- Holds the motor and the rotor's two bearings in one pod of a toy quadcopter, so that their gears mesh.
- Datum: rotor axis and shell seam; heights are from the seam.
- Motor: 7.0 mm can, 16 mm long, shaft down, axis 9.9 ±0.1 mm inboard, front face at -1 mm. It goes in from above with its 4.0 mm pinion fitted.
- Its two 0.7 mm leads come down the can's inboard side.
- Bushes: 3 mm body, 4 × 0.4 mm flange, 2.5 mm long overall. The flanges seat at -1.2 mm, facing down, and 9.3 mm, facing up.
- The gear on the rotor axis is 16.9 mm across, with its rim's top at -2.5 mm.
- Shell bosses grip from -2 to -1 mm round a 1.4 mm screw 21 mm inboard. Others grip from -2 to 0 mm at 8.3 mm inboard, 6.15 mm to each side; the lower ones have 1.2 mm holes.
- The pod's roof has its underside at 5.05 mm and a 5.1 mm hole on the rotor axis. Over the motor it rises into a tower, with a duct for the leads on the inboard side: 4.3 mm wide inside at a height of 7 mm, centred 12.95 mm inboard.
- Loads: 0.32 N of lift, 0.5 N at the teeth, and crash blows on the hub above.
- 400,000 a year.

The gear centres must hold to 0.1 mm, so one moulding carries both axes. I choose ABS because it is stiff and shrinks far less than PP.

The motor stands in a round socket. Six small ribs inside it close to 6.9 mm and are crushed by the 7.0 mm can, which centres it without a tight bore. A 4.5 mm hole in the floor lets the pinion through.

A 4.8 mm tube holds the bushes in seats of 2.96 mm at its two ends, cored by pins that meet in the middle. The lower flange faces down, so lift pushes that bush into its seat.

A blow on the hub tries to bend and twist the tube. A 1.4 mm web ties it to the socket, and a flat brace spreads from its foot to the two side wings. The wings have pins for the shell's holes, and a 1 mm tail is clamped at the screw. Two slim posts keep the motor's leads in line while the shell is closed.

CAD program (CadQuery, mm):

```python
"""Carrier. Holds the motor and both bushes at the gears' centre distance. The shells clamp its tail and its two wings."""

import math
import cadquery as cq

WALL = 0.75  # of the clarified PP shells, which are translucent, tough and light
STIFF_WALL = 1  # of the small ABS pieces
DRAFT = 0.7
PLAY = 0.1
UP, DOWN = 1, -1
POD_H = {UP: 5.8, DOWN: 7}
MODULE, PINION_TEETH, GEAR_TEETH = 0.3, 11, 55
MOTOR_X = -MODULE * (PINION_TEETH + GEAR_TEETH) / 2
MOTOR_D = 7
PINION_HOLE_D = 4.5
BUSH_D = 3
BUSH_L = 2.5
LIGHT_GRIP = 0.04
RIB_GRIP = 0.1
DECK_Z, DECK_T = -2, 1  # underside and thickness of the socket's floor and of the tail, which the bosses clamp
TUBE_D, TUBE_Z, TUBE_TOP = 4.8, -1.2, 9.3
SOCKET_TOP, CRUSH_RIBS, CRUSH_RIB_D = 3, 6, 0.8  # of the carrier's motor socket
WING, WING_W, WING_PIN_D, WING_PIN_L, GUSSET_H = (-8.3, 6.15), 2.5, 1.1, 1.4, 3
WEB_T, BRACE_HALF = 1.4, 5  # a web and a flat brace tie the carrier's tube to its socket and wings
FORK_D, FORK_TOP = 1, 7  # two posts hold a motor's leads in line with the duct
MOTOR_Z = DECK_Z + DECK_T
LEAD_DROP_X = MOTOR_X - MOTOR_D / 2 - 0.45  # the leads run down the can here
CLEAR_D = 1.6
BOSS_D = 3.1
NECK_SCREW_X = -21
CLIP_SLOT = 1.35


def tan(degrees):
    return math.tan(math.radians(degrees))


def rib(length, width, tip, root, x=0, y=0, draft=DRAFT):
    """A rib of this size at height tip, wider toward its root below."""
    more = 2 * (tip - root) * tan(draft)
    return cq.Workplane("XY", origin=(x, y, root)).rect(length + more, width + more).extrude(tip - root, taper=draft)


def post(d, tip, root, x=0, y=0, draft=DRAFT):
    """A round post or core pin of diameter d at height tip, thicker toward its root."""
    height = abs(root - tip)
    return cq.Workplane(obj=cq.Solid.makeCone(
        d / 2, d / 2 + height * tan(draft), height, cq.Vector(x, y, tip), cq.Vector(0, 0, root - tip)
    ))


def turned(*corners, x=0, y=0):
    """A solid of revolution about a vertical axis through (radius, height)."""
    return cq.Workplane("XZ", origin=(x, y, 0)).polyline(corners).close().revolve(360, (0, 0), (0, 1))


def pin(d, root, tip, x=0, y=0):
    """A locating pin with a lead-in."""
    way = math.copysign(0.3, tip - root)
    return turned((0, root), (d / 2, root), (d / 2, tip - way), (d / 2 - 0.2, tip), (0, tip), x=x, y=y)


WINGS = [(WING[0], s * WING[1]) for s in (1, -1)]

socket, grip = (MOTOR_D + PLAY) / 2, (MOTOR_D - RIB_GRIP) / 2
ring, seat, ceiling = 2 * socket + 2 * STIFF_WALL, (BUSH_D - LIGHT_GRIP) / 2, POD_H[UP] - WALL

tail = (
    cq.Workplane("XY", origin=((MOTOR_X + NECK_SCREW_X) / 2, 0, DECK_Z))
    .slot2D(MOTOR_X - NECK_SCREW_X + BOSS_D + 0.7, BOSS_D + 0.7)
    .extrude(DECK_T)
)
wings = (
    cq.Workplane("XY", origin=(WING[0], 0, DECK_Z))
    .slot2D(2 * WING[1] + WING_W, WING_W, 90)
    .extrude(-DECK_Z)
)
gusset = (
    cq.Workplane("XZ")
    .polyline([
        (NECK_SCREW_X + BOSS_D / 2 + 0.3, MOTOR_Z),
        (MOTOR_X - socket, MOTOR_Z),
        (MOTOR_X - socket, MOTOR_Z + GUSSET_H + 0.5),
    ])
    .close()
    .extrude(STIFF_WALL / 2, both=True)
)
part = (
    tail.union(wings)
    .union(gusset)
    .union(post(ring, SOCKET_TOP, DECK_Z, MOTOR_X))
    .union(post(TUBE_D, TUBE_TOP, TUBE_Z))
)
for p in WINGS:
    part = part.union(pin(WING_PIN_D, DECK_Z, DECK_Z - WING_PIN_L, *p))
part = part.union(rib(-MOTOR_X - socket - 0.6, WEB_T, ceiling - PLAY, TUBE_Z, (MOTOR_X + socket + 0.6) / 2))

# The brace holds the tube's foot, and the upper shell its middle, so a blow on the hub does not twist the web
brace = (
    cq.Workplane("XY", origin=(0, 0, TUBE_Z))
    .polyline([
        (WING[0], -BRACE_HALF), (0, PLAY - TUBE_D / 2), (0, TUBE_D / 2 - PLAY), (WING[0], BRACE_HALF),
    ])
    .close()
    .extrude(-TUBE_Z, taper=2)
)
part = part.union(brace)
for s in (1, -1):
    part = part.union(post(FORK_D, FORK_TOP, DECK_Z, LEAD_DROP_X, s * (CLIP_SLOT + FORK_D + PLAY) / 2))

# Motor socket, with crush ribs and a lead-in
pinion_hole = (
    cq.Workplane("XY", origin=(MOTOR_X, 0, DECK_Z))
    .circle(PINION_HOLE_D / 2)
    .extrude(SOCKET_TOP - DECK_Z)
)
crush_ribs = (
    cq.Workplane("XY", origin=(MOTOR_X, 0, MOTOR_Z))
    .polarArray(grip + CRUSH_RIB_D / 2, 30, 360, CRUSH_RIBS)
    .circle(CRUSH_RIB_D / 2)
    .extrude(SOCKET_TOP - MOTOR_Z)
)
lead_in = turned(
    (0, SOCKET_TOP - 0.5), (grip - 0.05, SOCKET_TOP - 0.5), (socket + 0.15, SOCKET_TOP), (0, SOCKET_TOP), x=MOTOR_X
)
part = (
    part.cut(pinion_hole)
    .cut(post(2 * socket, MOTOR_Z, SOCKET_TOP, MOTOR_X))
    .union(crush_ribs)
    .cut(lead_in)
)

# Bush seats
middle = (TUBE_Z + TUBE_TOP) / 2
part = part.cut(turned(
    (0, TUBE_Z), (seat + 0.15, TUBE_Z), (seat, TUBE_Z + 0.3), (seat, TUBE_Z + BUSH_L), (seat - 0.1, middle),
    (seat, TUBE_TOP - BUSH_L), (seat, TUBE_TOP - 0.3), (seat + 0.15, TUBE_TOP), (0, TUBE_TOP),
))
neck_hole = cq.Workplane("XY", origin=(NECK_SCREW_X, 0, DECK_Z)).circle(CLEAR_D / 2).extrude(DECK_T)

result = part.cut(neck_hole)
```
